Two of these hang under a hoist's boom and take the push of the jack's rod.

The boom's underside is flat and level here; take the point above the rod's eye as datum. The eye's centre is 38 mm below it. The rod's end is 27.7 mm in diameter, stands between the pair, and is held by an M16 bolt.

With a tonne on the hook and the boom right down, the pair takes 39 kN, leaning 60° from square towards the boom's hinge. As the boom rises the push swings over, and at the top it is 20 kN, leaning 52° the other way. Test load is 1.5 times. Each is welded to the boom. Yearly need: 6,000, for damp and oily workshops.

Because the push swings to both sides, the lug is symmetrical: a round eye of 25 mm radius, with straight flanks running out to a welded edge 86 mm long.

The wide root answers the worst case. Of the 39 kN, 34 kN then acts along the boom, 38 mm below it, and tries to tip the pair with 1.29 kNm. Over 86 mm of 9.53 mm plate, that bends each lug's root at about 55 MPa.

S355 plate of 9.53 mm also suits the bolt. Each lug takes 19.5 kN, or 128 MPa of bearing on 16 mm, and 192 MPa at the test load. The hole is 17 mm, for easy fitting.

It is laser cut, tumbled to take off the sharp edges, welded and then coated. The lug itself is comfortable. The boom's wall at the weld toes is the weaker side of this joint.

CAD program (OpenSCAD, mm):

```openscad
// Boom lug. The origin is the eye's centre, 38 mm below the datum on the boom's underside; +Y points up to the boom.

$fn = 96;

THICK = 9.53;
EYE_HOLE = 17;
LUG_DROP = 38;
LUG_W = 86;
LUG_R = 25;
root = [[LUG_W / 2, LUG_DROP], [-LUG_W / 2, LUG_DROP]];

module lug() {
    linear_extrude(height = THICK)
        difference() {
            hull() {
                circle(r = LUG_R);
                polygon([root[0], root[1], [0, 0]]);
            }
            circle(d = EYE_HOLE);
        }
}

lug();
```
